A 120 g battery box in a toy robot's tail is held on its far side by studs that enter their holes by only 1.5 mm, and this piece must keep it from sliding off them while its lid still comes out sideways. From the axis of the frame pin that carries the piece, with y up and z = 0 in a plane 4.2 mm outside the box's lid side, the box's underside lies at y = 3.8, the lid's lower edge at y = 5.4, a 4.7 mm cross axle at x = 8 and a skirt pin in the outer face at x = -16. Two beams of the frame lie 0.1 mm above the box, with their underside at y = 36.3, and keep it from tilting over a stop at its foot. There is 4.1 mm of room to each side of z = 0; the load is the box's 1.2 N with the robot on its side, and 25 N outward when the skirt is pulled off. We build one a year.

Only a strip of box wall 1.6 mm high, between the underside and the lid, may be touched. A straight beam with four holes joins pin, axle and skirt, and two lugs on its top edge cover that strip. They are 3 mm wide and stand 1.5 mm above the beam, up to y = 5.2, so the lid passes them by about 0.2 mm.

The beam is 7.8 mm thick, which puts the lugs 0.3 mm from the box. If the box shifts by that much, 1.2 mm of its studs still hold.

One copy pays for no mould, so it is sintered from PA12. The pin holes are then drilled and the cross hole broached, as the powder's scatter is larger than their grip.

The part in build123d (millimetres):

```python
"""Box keeper. Its lugs keep the battery box on its studs and leave the lid free; two beams of the frame, above the box, keep it from tilting over them. The axis of the frame pin, from which the brief measures, lies at x = 0, y = -40 here."""

from functools import cache
from build123d import *

M = 8
THICK, WIDE = 7.8, 7.4  # a beam along its holes, and across them
HOLE, RECESS, RECESS_DEEP = 4.9, 6.2, 0.95
SPRING_BACK = 0.05  # nylon closes by up to this behind a drill
BORE = HOLE - SPRING_BACK  # a drilled hole is drawn at this, its low limit; it is gauged +0.1 / 0
LEDGE = 5.5  # a recess narrows to a flat floor of this size, which leaves the wall that sintered powder needs
POCKET_WIDE, POCKET_RING, POCKET_DEEP = 5.3, 7.3, 1.2  # between two holes; they are shallow
ARM = 1.84
GRIP = 0.07  # a cross hole is this much narrower than the arms of its axle: only friction holds a gear or bush along it
SEAT = THICK / 2 - RECESS_DEEP  # from the middle of a hole to the floor of its recess
SILL_V = -5 * M
BOX_AT, BOX_SIZE, BOX_WALL = (-4, -20, 0), (63.6, 32.4, 39.6), 1.6
U, V, W = Vector(1, 0, 0), Vector(0, 1, 0), Vector(0, 0, 1)


def at(u=0, v=0, w=0, z=W, x=None):
    """A place, with the piece's z and x along the given directions."""
    return Location(Plane((u, v, w), x or (V if abs(z.X) > 0.9 else U), z))


@cache
def cross_gap():
    """The section of a cross hole: the sides of its two bars grip the axle, and their flat ends clear its tips."""
    with BuildSketch() as section:
        Rectangle(HOLE - GRIP, ARM - GRIP)
        Rectangle(ARM - GRIP, HOLE - GRIP)
    return section.sketch


def turned(*points):
    """A round body from its half section, (radius, z)."""
    with BuildPart() as body:
        with BuildSketch(Plane.XZ):
            with BuildLine():
                Polyline(*points, close=True)
            make_face()
        revolve(axis=Axis.Z)
    return body.part


def both_ways(*points):
    return [*points, *((r, -z) for r, z in reversed(points) if z)]


def mouth():
    """The half section of a recess, from the hole outward: the floor that collar and lips bear on, and a lead-in."""
    return [(BORE / 2, SEAT), (LEDGE / 2, SEAT), (RECESS / 2, M / 2 + 0.2)]


@cache
def pin_hole():
    """A round hole with both recesses."""
    return turned(*both_ways(*mouth(), (0, M / 2 + 0.2)))


@cache
def pocket():
    """The waisted pocket between two holes that lie along x, in the face at z = THICK / 2."""
    with BuildPart() as core:
        with BuildSketch(Plane.XY.offset(M / 2)):
            Rectangle(M / 2 + 1, POCKET_WIDE)
            with GridLocations(M, 0, 2, 1):
                Circle(POCKET_RING / 2, mode=Mode.SUBTRACT)
        extrude(amount=-POCKET_DEEP - 0.1)
    return core.part


def pockets(a, b):
    """In both faces, between the holes at a and b."""
    return [at(*(a + b) / 2, W * side, b - a) * pocket() for side in (1, -1)]


@cache
def cross_hole(reach=M / 2):
    with BuildPart() as hole:
        extrude(cross_gap(), amount=reach, both=True)
    return hole.part


def outline(*paths, wide=WIDE):
    """Bars with round ends along the paths."""
    with BuildSketch() as bars:
        for path in paths:
            for a, b in zip(path, path[1:]):
                SlotCenterPoint((Vector(a) + Vector(b)) / 2, b, wide)
    return bars.sketch


def bars(paths, thick):
    """Bars with round ends along the paths, to both sides of z = 0."""
    with BuildPart() as part:
        extrude(outline(*paths), amount=thick / 2, both=True)
    return part.part


def beam(*paths, crosses=(), thick=THICK):
    """A beam along the paths, with a hole on every grid point, pockets between the holes and a window in each slanted leg."""
    points, windows, hollows = {}, [], []
    for path in paths:
        for a, b in zip(map(Vector, path), map(Vector, path[1:])):
            steps = (b - a).length / M
            slanted = abs(steps - round(steps)) > 0.02
            holes = [a, b] if slanted else [a + (b - a) * k / round(steps) for k in range(round(steps) + 1)]
            points.update({(round(p.X, 1), round(p.Y, 1)): p for p in holes})
            if slanted:
                windows.append((a, b))
            elif thick == THICK:
                hollows += [core for pair in zip(holes, holes[1:]) for core in pockets(*pair)]
    with BuildPart() as part:
        add(bars(paths, thick))
        for a, b in windows:
            way = (b - a).normalized() * 7.5
            extrude(outline((a + way, b - way), wide=HOLE), amount=thick / 2, both=True, mode=Mode.SUBTRACT)
        add([Pos(p) * (cross_hole() if key in crosses else pin_hole()) for key, p in points.items()] + hollows, mode=Mode.SUBTRACT)
    return part.part


BOX_SILL = [(-2 * M, SILL_V), (M, SILL_V)]

low, high = SILL_V + WIDE / 2 - 0.4, BOX_AT[1] - BOX_SIZE[1] / 2 + BOX_WALL - 0.2
with BuildPart() as part:
    add(beam(BOX_SILL, crosses=BOX_SILL[1:]))
    with BuildSketch(), Locations(*((u, (low + high) / 2) for u in (-M, 0))):
        Rectangle(3, high - low)
    extrude(amount=THICK / 2, both=True)

result = part.part
```
